- Under a motor's side cover, grips two cable jackets from below, so that pulls don't reach the plugs, and presses a gasket down.
- Datum: the castings' flat seat; y runs forward from the cover's rear wall, x from its middle.
- Jackets: 6.5 mm thick, at x ±5.1, axes 7 mm high. The cover's ribs press on them at y = 25.9 and 28.2, and end 7.4 mm above the seat.
- Gasket: 2.5 mm thick, to be squeezed to 1.9 round its front window and behind a seam at y = 19. That window is 14.4 wide, from y = 21.6 to 27.3.
- The casting's opening below ends at y = 25.6. A plug, 11.5 x 1.9 mm, passes at y = 23.3.
- The cover is 29 mm wide inside at the seat; its sides slope in, to 27.9 mm at a height of 4.5 mm. From y = 20.5 to 28.5, the walls round its two front screws leave only 17 mm between them. At y = 17, beyond x ±9.5, it pushes down at a height of 4.5 mm.
- A rubber flange starts at y = 29.
- 10,000 a year.

The grip mustn't depend on soft rubber. Two feet, 3 x 1.2 mm, therefore go through the gasket's window and stand on the casting just in front of its opening. They hold the plate 2.5 mm above the seat.

Two ribs, 1 mm thick, stand right under the cover's ribs. Their notches end 4.35 mm above the seat, where the jacket's underside would lie at 3.75 mm, so each bites by 0.6 mm.

A bar 28.4 mm wide and 2 mm thick lies across the seam. Its top is 4.5 mm high, where the cover pushes on it. Its ends slope in with the cover's sides, so the top is 27.4 mm wide. Beads 0.8 mm wide stand 0.6 mm down from the underside, one loop round the front window and one line at y = 17, and squeeze the gasket to 1.9 mm just where it must seal. The plug passes a window of 14 x 4.1 mm.

PA6-GF30 is stiff enough for a 1.2 mm plate. Ribs, beads and feet all point along the mould's opening, so it needs no slides.

CAD program (build123d, mm):

```python
"""Cable clamp. It stands on the casting in front of the seam, under both jackets, in line with the cover's front screws, which draw the ribs shut.

The beads on its underside press the gasket round its front window and behind the seam."""

import math
from build123d import *

HOOD_SIZE = 33
HOOD_HIGH = 14.5
HOOD_R = 0.6
HOOD_TOP_WIDE, HOOD_SIDE_HIGH = 24, 3.5
HOOD_REAR_HIGH, HOOD_REAR_BEVEL = 8.5, 5
HOOD_WALL = 2
MOULD_DRAFT = 1
LIP_HIGH = 1.9
GASKET_THICK = 2.5
CABLE_D, CABLE_X, CABLE_HIGH = 6.5, 5.1, 7
GRIP_AT, GRIP_THICK, GRIP_BITE = (25.9, 28.2), 1, 0.6  # two ribs of the cover and two of the clamp bite each jacket
GRIP_UP_TO = 5.5
CLAMP_WIDE, CLAMP_TO, CLAMP_THICK, CLAMP_WINDOW = 16.6, 28.8, 1.2, (14, 21.2, 25.3)
BAR_WIDE, BAR_FROM, BAR_TO, BAR_THICK = 28.4, 15.6, 20, 2  # it lies across the seam between the castings
BEAD_WIDE, BEAD_AT, BEAD_LOOP_FROM = 0.8, 17, 19.9
CLAMP_FOOT, CLAMP_FOOT_AT = (3, 1.2), (5.4, 26.4)


def lean(height, angle):
    return height * math.tan(math.radians(angle))


def level(z):
    return Plane.XY.offset(z)


def band(wide, start, end, radius):
    """A rounded rectangle across the y axis, from y = start to y = end."""
    with BuildSketch(mode=Mode.PRIVATE) as shape:
        with Locations((0, (start + end) / 2)):
            RectangleRounded(wide, abs(end - start), radius)
    return shape.sketch


def hood_body(inset):
    """The bevelled box, smaller by inset at its walls and roof."""
    side_slope = math.atan2((HOOD_SIZE - HOOD_TOP_WIDE) / 2, HOOD_HIGH - HOOD_SIDE_HIGH)
    rear_slope = math.atan2(HOOD_REAR_BEVEL, HOOD_HIGH - HOOD_REAR_HIGH)
    bevels = [Plane((s * HOOD_SIZE / 2, 0, HOOD_SIDE_HIGH), z_dir=(s * math.cos(side_slope), 0, math.sin(side_slope))) for s in (-1, 1)]
    bevels.append(Plane((0, 0, HOOD_REAR_HIGH), z_dir=(0, -math.cos(rear_slope), math.sin(rear_slope))))
    with BuildPart(mode=Mode.PRIVATE) as body:
        with BuildSketch():
            with Locations((0, HOOD_SIZE / 2)):
                Rectangle(HOOD_SIZE - 2 * inset, HOOD_SIZE - 2 * inset)
        extrude(amount=HOOD_HIGH - inset, taper=MOULD_DRAFT)
        for bevel in bevels:
            split(bisect_by=bevel.offset(-inset), keep=Keep.BOTTOM)
        fillet([e for e in body.edges() if e.center().Z > 0.01], HOOD_R)
    return body.part


def grip_ribs(wide, low, high, bite):
    """Both ribs between the levels low and high, notched for the jackets; the notches lie off the cables' axes by bite."""
    with BuildPart(mode=Mode.PRIVATE) as ribs:
        with BuildSketch(level(high if bite < 0 else low)):
            with Locations(*[(0, y) for y in GRIP_AT]):
                Rectangle(wide, GRIP_THICK + 2 * lean(high - low, MOULD_DRAFT / 2))
        extrude(amount=math.copysign(high - low, bite), taper=MOULD_DRAFT / 2)
        with BuildSketch(Plane.XZ):
            with Locations((-CABLE_X, CABLE_HIGH + bite), (CABLE_X, CABLE_HIGH + bite)):
                Circle(CABLE_D / 2)
        extrude(amount=-HOOD_SIZE, mode=Mode.SUBTRACT)
    return ribs.part


with BuildPart() as clamp:
    with BuildSketch(level(GASKET_THICK)):
        add(band(CLAMP_WIDE, BAR_FROM + 1, CLAMP_TO, 0.3))
        add(band(*CLAMP_WINDOW, 0.5), mode=Mode.SUBTRACT)
    extrude(amount=CLAMP_THICK)
    extrude(level(GASKET_THICK) * band(BAR_WIDE, BAR_FROM, BAR_TO, 0.5), amount=BAR_THICK)
    add(hood_body(HOOD_WALL + 0.2), mode=Mode.INTERSECT)  # the bar's ends follow the cover's bevels
    add(grip_ribs(CLAMP_WIDE - 0.2, GASKET_THICK + CLAMP_THICK, GRIP_UP_TO, GRIP_BITE))
    with BuildSketch(level(GASKET_THICK)):  # beads
        add(band(CLAMP_WIDE, BEAD_LOOP_FROM, CLAMP_TO, 1))
        add(band(CLAMP_WIDE - 2 * BEAD_WIDE, BEAD_LOOP_FROM + BEAD_WIDE, CLAMP_TO - BEAD_WIDE, 0.2), mode=Mode.SUBTRACT)
        add(band(BAR_WIDE, BEAD_AT - BEAD_WIDE / 2, BEAD_AT + BEAD_WIDE / 2, 0.2))
    extrude(amount=LIP_HIGH - GASKET_THICK)
    with BuildSketch():  # feet
        with Locations(*[(side * CLAMP_FOOT_AT[0], CLAMP_FOOT_AT[1]) for side in (-1, 1)]):
            RectangleRounded(*CLAMP_FOOT, 0.3)
    extrude(amount=GASKET_THICK)

result = clamp.part
```
